About once a year the user takes the base off a pipette to change its cell. This part alone holds the base on. Heights are measured up from the face in the foot against which it bears.
- It lies in a recess 12.8 mm across and 3 mm deep, open towards the bench, which it must not touch.
- The foot above that face is 2 mm thick. Its hole has a round internal thread, 5 mm across, 0.5 mm deep, pitch 1.5 mm. When loosened, the part must stay in the foot.
- The body's leg has the same thread from 7 to 16 mm up, and a clear hole of at least 5.3 mm below it.
- It comes free of the leg in about five turns.
- The tool is a 10 cent coin, 19.75 mm across and 1.93 mm thick, turned with 100 N·mm.
- Rooms may be damp, and the underside is wiped with ethanol or bleach.
- 20,000 are needed a year.

A coin must undo this screw in five turns, and it must not get lost. With a pitch of 1.5 mm, five turns need the screw's tip 7.5 mm deep in the leg's thread, so it ends 14.5 mm above the bearing face. Its thread runs from 10.5 to 14.5 mm.

Below it the neck is 3.8 mm thick. The foot's thread is 4 mm across its crests, so the screw is threaded through once and is then held by its own thread. The leg lets go after 7.5 mm, and until then the screw must turn freely in the foot. If its thread started at 7 mm, where the leg's does, the cone above the neck would meet the foot's thread after 6.6 - 2 = 4.6 mm. The last two turns would wind the screw into the foot's thread, and a user who kept turning would wind it right out and could lose it. The neck is therefore 3.5 mm longer. This gives the screw 10.1 - 2 = 8.1 mm of free travel, 0.6 mm more than it needs, and leaves 4 mm of thread in the leg.

The neck is the thinnest section. At 100 N·mm it sees 100 / (π × 3.8³ / 16) = 9 N/mm² in torsion, which is low for polypropylene with 30% glass. Moulding forms thread, head and slot together, and this plastic withstands damp, ethanol and bleach. Glass-filled nylon is stronger and does not rust either, but bleach attacks it.

The head is 12 mm across and 2.6 mm high, which keeps it 0.4 mm off the bench. Its slot is 2 mm wide and 1.6 mm deep. The slot's floor is curved to a 10 mm radius, so the coin's edge bears along it.

CAD program (FreeCAD, mm):

```python
"""Coin screw, moulded in polypropylene with 30% glass, which withstands bleach."""

import FreeCAD as App
import Part
from FreeCAD import Vector

COIN_THREAD, COIN_PITCH, COIN_TURNS = (10, 19), 1.5, 5  # the leg's thread, from and to above the bench: round, 5 across and 0.5 deep
COIN_Z = 3  # height above the bench where its head bears in the foot; z = 0 of the screw
# The screw's thread starts 3.5 up the leg's, so that it stays clear of the foot's thread until the leg lets go
COIN_SHANK = (COIN_THREAD[0] - COIN_Z + 3.5, COIN_THREAD[0] - COIN_Z + COIN_TURNS * COIN_PITCH)

start, end = COIN_SHANK
head = Part.makeCylinder(6, 2.6, Vector(0, 0, -2.6))
neck = Part.makeCylinder(1.9, start - 0.5)
cone = Part.makeCone(1.9, 2.5, 0.5, Vector(0, 0, start - 0.5))
shank = Part.makeCylinder(2.5, end - start, Vector(0, 0, start))
screw = head.multiFuse([neck, cone, shank]).removeSplitter()

slot = Part.makeCylinder(10, 2, Vector(0, 0, -1))
slot.rotate(Vector(0, 0, 0), Vector(0, 1, 0), 90)
slot.translate(Vector(0, 0, -11))
screw = screw.cut(slot)

result = screw
Part.show(result)
```
